Under the lowest load level of a serving robot lies a structural floor, carried by four posts whose tops are 277 mm above the ground at (±162, −126) and (±162, 105), in millimetres sideways and rearward from the drive axle's midpoint, each with a 10.5 mm spigot. Steel rails clamp it from above and have M4 threads at (±162, −20) and (±162, 70); a plastic deck stands on it, centred by a 6 mm peg at (0, 20) and held at (±110, −205), (±110, −10) and (±110, 185). It has to carry 98 N anywhere without touching the two scanners 5 mm below it, 68 mm across and centred at (0, −178) and (0, 190), let a 5 mm cable up at (±202, 150), and fit inside the deck's rounded rim, 450 mm wide and 513 long; 1,000 are made each year.

Sag matters more than strength here, because the scanners are only 5 mm below. I take the span between the post rows, 324 mm, and let a 200 mm wide strip carry the whole 98 N in its middle. At 3 mm in aluminium it sags 2.2 mm and sees 26 MPa, and that ignores the help of the deck above. Beyond the posts it needs that help, which is to be tested. Both scanners stand there, centred 52 mm ahead of the front posts and 85 mm behind the rear ones, so the 2.2 mm doesn't show that the plate clears them. With 98 N on the deck over each scanner, and then at the edge beside it, the plate must come down by less than 5 mm above the scanner.

Steel of the same stiffness would be about 2.1 mm thick but twice as heavy, roughly 3.5 kg against 1.7 kg.

It stays a flat laser-cut sheet, powder coated because its edge region can be seen from the front scanner's slot. Holes of 10.9 mm fit the spigots closely and place the plate. The screw holes are 5 mm and the peg's hole 6.5 mm. The cable holes are 24 mm, so that a grommet protects the lead and a plug can pass.

The model, in CadQuery:

```python
"""Deck plate."""

import math
import cadquery as cq

SIDES = (-1, 1)
LEAN = 0.046  # inward, for each millimetre of height
HALF_WIDTH, WAIST_Y, SIDE_R, REAR_R = 241, -20, 900, 1500
DECK_PLAN = (0, -271, 274, 780, 88, 78)
POST_X = 162
POST_Y = (-126, 105)
SPIGOT_HOLE = 10.9
DECK_PLATE_Z = 277
DECK_PLATE_T = 3
RAIL_SCREW_Y = (-20, 70)
DECK_SCREWS = [(side * 110, y) for side in SIDES for y in (-205, -10, 185)]
DECK_RIB_Y = (-175, -125, 20, 95, 160)
DECK_PEG, DECK_PEG_D = (0, DECK_RIB_Y[2]), 6
RISER, RISER_D = (202, 150), 24
RISERS = [(side * RISER[0], RISER[1]) for side in SIDES]


def plan(form, z, inset=0.0):
    """The skin's outline at a height: front arc, corners, side arcs, flat sides, rear corners and rear arc."""
    base, front, rear, front_r, corner_r, rear_corner_r = form
    half, inset = HALF_WIDTH - LEAN * base, inset + LEAN * (z - base)
    nose, flank, tail = (0, front + front_r), (half - SIDE_R, WAIST_Y), (0, rear - REAR_R)

    def heading(start, end):
        return math.atan2(end[1] - start[1], end[0] - start[0])

    def polar(centre, r, angle):
        return (centre[0] + r * math.cos(angle), centre[1] + r * math.sin(angle))

    def arc(centre, r, start, end):
        return [polar(centre, r - inset, angle) for angle in (start, (start + end) / 2, end)]

    a, b, d = front_r - corner_r, SIDE_R - corner_r, math.dist(nose, flank)
    first = heading(nose, flank) + math.acos((a * a + d * d - b * b) / (2 * a * d))
    corner = polar(nose, a, first)
    second = heading(flank, corner)
    third = math.acos((half - rear_corner_r) / (REAR_R - rear_corner_r))
    rear_corner = polar(tail, REAR_R - rear_corner_r, third)

    side_arc = arc(flank, SIDE_R, second, 0)
    rear_arc = arc(rear_corner, rear_corner_r, 0, third)
    right = [
        arc(corner, corner_r, first, second),
        side_arc,
        [side_arc[-1], rear_arc[0]],
        rear_arc,
    ]
    left = [[(-x, y) for x, y in run[::-1]] for run in right[::-1]]
    runs = [
        arc(nose, front_r, -math.pi - first, first),
        *right,
        arc(tail, REAR_R, third, math.pi - third),
        *left,
    ]

    outline = cq.Workplane("XY", origin=(0, 0, z)).moveTo(*runs[0][0])
    for run in runs:
        outline = outline.threePointArc(run[1], run[2]) if len(run) == 3 else outline.lineTo(*run[1])
    return outline.close()


POSTS = [(side * POST_X, y) for side in SIDES for y in POST_Y]
RAIL_SCREWS = [(side * POST_X, y) for side in SIDES for y in RAIL_SCREW_Y]

plate = plan(DECK_PLAN, DECK_PLATE_Z, 5).extrude(DECK_PLATE_T)
for spots, d in (
    (POSTS, SPIGOT_HOLE),
    (DECK_SCREWS + RAIL_SCREWS, 5),
    ([DECK_PEG], DECK_PEG_D + 0.5),
    (RISERS, RISER_D),
):
    plate = plate.faces(">Z").workplane(origin=(0, 0, 0)).pushPoints(spots).hole(d)

result = plate
```
